- Gives a 6 mm connecting plate four captive M2 nuts that survive repeated building. On gripper pads its outer face also touches the object.
- Datum: centre of the plate's front face, z = 0; the back is z = 6.
- Bores in the plate: 3.6 mm at x, y = ±10, open at the back, with floors at z = 2 and 2.1 mm holes through them. The screws come from the front and reach at least z = 6.
- Two slots from the back, 4.4 mm wide, from y = ±4.4 to ±10.9. At their outer ends, 2 mm wide windows have a ledge at z = 4.9.
- A screw with a 5 mm head must pass through the centre.
- Four more holes, 1.6 mm for M2 screws, run through the plate on a 12 mm circle, at 45° to x and y; the insert carries them on.
- Moving parts sweep past 2 mm above the back.
- Pull: about 17 N a screw.
- 28,000 a year.

Four loose nuts would fall out and spin, so one star ties four pegs together. Each peg takes an M2 screw over at least 4 mm, twice its diameter, and the star stops it from turning. I choose acetal because it is tough round threads that are used again, and springy enough for snaps.

The pegs are 3.68 mm in 3.6 mm bores, a light press. They stand on the floors of the bores, so a tightened screw pulls them against solid plate and the press fit carries nothing. For that the star stays 0.2 mm clear of the back. It is 1 mm thick and ends 1.2 mm above the plate, inside the 2 mm limit.

Two tabs with 0.5 mm barbs catch under the ledges and hold the insert while no screw is in. The thin arms of the star bend and let the tabs tilt on the way in. A 5.4 mm hole passes the centre screw.

The part in CadQuery (millimetres):

```python
"""Nut insert. Star whose four pegs are the nuts of a joint plate's corners; in the plate's coordinates."""

import math
import cadquery as cq

M2_PILOT = 1.6
GRID = 10  # half the 20 x 20 screw square that all frame parts share
PLATE_T = 6
PLATE_FLOOR = 2
NUT_D, STAR_T, STAR_RELIEF, STAR_ARM, HORN_CIRCLE = 3.6, 1.2, 0.2, 2.2, 12
TAB_FACE, TAB_T, TAB_FOOT, TAB_BARB, TAB_CATCH = 10.75, 1, 3.2, 0.5, 4.55


def square_of(half):
    return [(a * half, b * half) for a in (1, -1) for b in (1, -1)]


screws = square_of(GRID) + square_of(HORN_CIRCLE / 2 / math.sqrt(2))
star_z = PLATE_T + STAR_RELIEF

barb = [(TAB_FACE, TAB_FOOT), (TAB_FACE + TAB_BARB, TAB_CATCH - 0.25), (TAB_FACE + TAB_BARB, TAB_CATCH), (TAB_FACE, TAB_CATCH)]
star = (
    cq.Sketch()
    .circle(4.3)
    .rect(2 * GRID * math.sqrt(2), STAR_ARM, angle=45)
    .rect(2 * GRID * math.sqrt(2), STAR_ARM, angle=-45)
    .slot(2 * GRID + 2 - STAR_ARM, STAR_ARM)
    .rect(STAR_ARM, 2 * TAB_FACE)
    .push(screws)
    .circle(1.95)
    .reset()
    .clean()
)

# clear of the plate, so that the pegs seat on its floor
body = cq.Workplane("XY", origin=(0, 0, star_z)).placeSketch(star).extrude(STAR_T - STAR_RELIEF)

# tabs whose barbs snap into the slots of the plate's side lugs
tab = (
    cq.Workplane("XY", origin=(0, TAB_FACE - TAB_T / 2, TAB_FOOT))
    .rect(STAR_ARM, TAB_T)
    .extrude(star_z - TAB_FOOT)
    .union(cq.Workplane("YZ").polyline(barb).close().extrude(0.6, both=True))
)
body = body.union(tab).union(tab.mirror("XZ"))

peg_r = (NUT_D + 0.08) / 2
tip_r = (NUT_D - 0.05) / 2
peg = (
    cq.Workplane("XZ")
    .polyline([
        (0, PLATE_FLOOR),
        (tip_r - 0.3 * math.tan(math.radians(35)), PLATE_FLOOR),
        (tip_r, PLATE_FLOOR + 0.3),
        (peg_r, PLATE_FLOOR + 0.3),
        (peg_r, star_z),
        (0, star_z),
    ])
    .close()
    .revolve(360, (0, 0), (0, 1))
)
for x, y in square_of(GRID):
    body = body.union(peg.translate((x, y, 0)))

result = (
    body
    .cut(cq.Workplane("XY").circle(5.4 / 2).extrude(2 * PLATE_T))
    .cut(cq.Workplane("XY").pushPoints(screws).circle(M2_PILOT / 2).extrude(2 * PLATE_T))
)
```
